The back of a glazed bookcase is made of two like pieces, one turned half round about its upright axis, which meet on the centre line and are glued there. The case is 980 mm wide and 1,032 high inside, with a groove 8 mm deep and 9.2 wide running round sides, floor and top. The back has to keep the case from racking, stay put while humidity goes from 35 to 60%, and look like the dark red-brown wood round it, since it shows between the books; 80 pieces a year are needed.

Solid boards this wide would swell by some 5 mm each and couldn't be glued in all round. Veneered plywood, 9 mm thick, hardly moves, so I glue it into the whole groove, and it braces the case as one sheet. It is stained a shade darker than the case, and varnished.

Each piece is 502.5 mm wide and 1,047.5 high, which leaves 0.5 mm in the side groove and in the height. Along the meeting edge, half the thickness is cut away, and the 4.5 mm that stay reach 5 mm past the centre line. Turned half round, the second piece brings its own lip behind the first, for a glued lap 10 mm wide. The shoulders stand 2 mm clear of the lips, so they can't hold the lap apart. One saw setting and one rebate make both halves.

The model, in CadQuery:

```python
"""Backboard. Veneered plywood; the two are lapped and glued in the middle, and glued in their grooves all round."""

import cadquery as cq

HOUSING = 8
SLIDE = 0.5
CASE_W = 1020
CASE_H = 1072
CASE_T = 20
CASE_X = CASE_W / 2 - CASE_T
PANEL_T = 9
PANEL_LAP = 10

left = SLIDE - CASE_X - HOUSING
right = PANEL_LAP / 2
height = CASE_H - 2 * (CASE_T - HOUSING) - SLIDE

back = (
    cq.Workplane("XY")
    .moveTo(left, -PANEL_T / 2)
    .lineTo(right, -PANEL_T / 2)
    .lineTo(right, 0)
    .lineTo(-PANEL_LAP / 2 - 2, 0)
    .lineTo(-PANEL_LAP / 2 - 2, PANEL_T / 2)
    .lineTo(left, PANEL_T / 2)
    .close()
    .extrude(height)
)

result = back
```
